The owner opens a pond pump here, by hand, to clean it. The cover also holds the upper end of the shaft and leads the water in.

Heights are from the top of the pump's collar, on the shaft's axis.
- Collar: 61 across, with a 55 bore. An O-ring 54 x 2 lies in a seat 57.8 across and 2.5 deep.
- Two lugs stand opposite each other on the collar, 13 wide, out to radius 33.5, with their undersides at -3.5.
- Impeller: 36 across, vane tips at -5.
- Shaft: 5 across, ends at -1, in a rubber bush 9 across and 6 long whose closed end is at 0.5.
- Above is a tank floor from 9.5 to 13, with a 37.8 hole that the inlet comes through. A foam washer, 10 thick and 66 across, is squeezed between floor and cover.

Pressure inside reaches 0.2 bar. 12,000 a year, always wet.

Opening by hand suggests a twist lock. Two ears hook under the collar's lugs, and a wall on each ear stops the turn. The pressure acts on the seat's circle less the open 26 mm eye, 2,624 - 531 = 2,093 mm². It lifts the cover with 0.02 MPa x 2,093 mm² = 42 N, so each hook carries 21 N over about 13 x 2.5 mm, under 1 MPa. Windows above the hooks let the mould reach them without slides.

The cover dips 3.5 mm into the collar, which centres it and brings it to 1.5 mm over the vanes. Its flat rim closes the O-ring's seat.

The inlet neck is 32 mm inside and 37 mm outside, and ends level with the tank's floor. It narrows to a 26 mm eye over the impeller. Three spokes, 1.8 mm thick, carry the cup for the bush in the middle of the stream. The top face lies at 2.5 mm, which leaves the foam 7 mm, a squeeze of 30%.

PP-GF30 is stiff enough for hooks and spokes, and water doesn't harm it.

The part in FreeCAD (millimetres):

```python
"""Pump cover. The top of the pump's collar, the brief's zero, lies at z = 80 here."""

import math
import FreeCAD as App
import Part
from FreeCAD import Vector

DRAFT = 0.6                     # ribs and bores
PLAY = 0.2                      # between moulded pieces
PUMP_WALL = 2.5
VOLUTE_D = 55
COLLAR_D = 61
COLLAR_Z = 80
LUG_OUT = 3
LUG_T = 3.5
LUG_W = 13
COVER_DIP, INLET_D, EYE_D, INLET_Z, SPOKES = 3.5, 32, 26, 93, 3
SHAFT_Z = 2
SHAFT_L = 77
BUSH_D = 9
BUSH_END = 1.5

ORIGIN, Z_AXIS = Vector(0, 0, 0), Vector(0, 0, 1)


def tan(degrees):
    return math.tan(math.radians(degrees))


def profile(points):
    """A closed outline of straight lines."""
    corners = [Vector(x, 0, z) for x, z in points]
    return Part.Face(Part.makePolygon(corners + corners[:1]))


def rib(x0, x1, y0, y1, root, tip):
    """An upright block of these sizes at its tip, which grows by its draft toward its root."""
    outlines = []
    for z, grow in ((root, abs(tip - root) * tan(DRAFT)), (tip, 0)):
        outlines.append(Part.makePolygon([
            Vector(x0 - grow, y0 - grow, z),
            Vector(x1 + grow, y0 - grow, z),
            Vector(x1 + grow, y1 + grow, z),
            Vector(x0 - grow, y1 + grow, z),
            Vector(x0 - grow, y0 - grow, z),
        ]))
    return Part.makeLoft(outlines, True, True)


def cone(d0, z0, d1, z1):
    """A drafted pin or bore along z."""
    return Part.makeCone(d0 / 2, d1 / 2, z1 - z0, Vector(0, 0, z0))


NECK_D = INLET_D + 2 * PUMP_WALL
TOP_BUSH_Z = SHAFT_Z + SHAFT_L + BUSH_END       # its closed end
EAR_R = COLLAR_D / 2 + LUG_OUT + 0.4
EAR_W = LUG_W + 2

under, top, spigot = COLLAR_Z - COVER_DIP, COLLAR_Z + PUMP_WALL, VOLUTE_D / 2 - PLAY
hook = COLLAR_Z - LUG_T - PLAY

outline = profile([
    (EYE_D / 2 + 0.3, under),
    (spigot - 0.5, under),
    (spigot, under + 0.8),
    (spigot, COLLAR_Z),
    (COLLAR_D / 2 + 0.3, COLLAR_Z),
    (COLLAR_D / 2 + 0.3, top),
    (spigot - PUMP_WALL + 0.1, top),
    (spigot - PUMP_WALL, under + PUMP_WALL),
    (NECK_D / 2 + 0.15, under + PUMP_WALL),
    (NECK_D / 2, INLET_Z - 1),
    (NECK_D / 2 - 0.7, INLET_Z),
    (INLET_D / 2 + 0.2, INLET_Z),
    (INLET_D / 2, under + PUMP_WALL + 0.5),
    (EYE_D / 2 + 0.8, under + 2),
    (EYE_D / 2, under + 1),
])
# the seam lies inside the first spoke
outline.rotate(ORIGIN, Z_AXIS, 90)
cover = outline.revolve(ORIGIN, Z_AXIS, 360)

# spider with the cup for the upper bush
cup = cone(BUSH_D + 3.6, under, BUSH_D + 3.4, TOP_BUSH_Z + 1.8)
spoke = rib(BUSH_D / 2, INLET_D / 2 + 1.2, -0.9, 0.9, under + 1, TOP_BUSH_Z + 1.8)
spokes = [spoke.rotated(ORIGIN, Z_AXIS, 90 + i * 360 / SPOKES) for i in range(SPOKES)]
cover = cover.multiFuse([cup] + spokes)
cover = cover.cut(cone(BUSH_D, under, BUSH_D - 0.2, TOP_BUSH_Z))

# two ears whose hooks turn under the housing's lugs, until a wall stops them
section = profile([
    (COLLAR_D / 2 + 0.5, hook),
    (COLLAR_D / 2 + 0.5, hook - 2.4),
    (EAR_R + 2.4, hook - 2.4),
    (EAR_R + 2.25, top),
    (EAR_R + 0.15, top),
    (EAR_R, hook),
])
section.rotate(ORIGIN, Z_AXIS, -90)
ear = section.revolve(ORIGIN, Z_AXIS, 180)
ear = ear.common(Part.makeBox(COLLAR_D, (LUG_W / 2 + 0.1) + (EAR_W / 2 - 1), top - hook + 4,
                              Vector(0, -EAR_W / 2 + 1, hook - 3)))

stop = profile([
    (COLLAR_D / 2, hook - 2.4),
    (EAR_R + 3, hook - 2.4),
    (EAR_R + 3, top),
    (COLLAR_D / 2 - 3, top),
    (COLLAR_D / 2 - 3, COLLAR_Z),
    (COLLAR_D / 2 - 0.15, COLLAR_Z),
])
stop.translate(Vector(0, -LUG_W, 0))
stop = stop.extrude(Vector(0, 2 * LUG_W, 0))
stop = stop.common(rib(0, EAR_R + 1.4, LUG_W / 2 + 0.12, LUG_W / 2 + 2.3, hook - 2.4, top))

bridge = Part.makeBox((EAR_R + 1.2) - (COLLAR_D / 2 - 3), 2.2, top - COLLAR_Z,
                      Vector(COLLAR_D / 2 - 3, -EAR_W / 2 - 1.2, COLLAR_Z))
ear = ear.fuse(stop).fuse(bridge).removeSplitter()

cover = cover.fuse(ear).fuse(ear.rotated(ORIGIN, Z_AXIS, 180))

result = cover.removeSplitter()
Part.show(result)
```
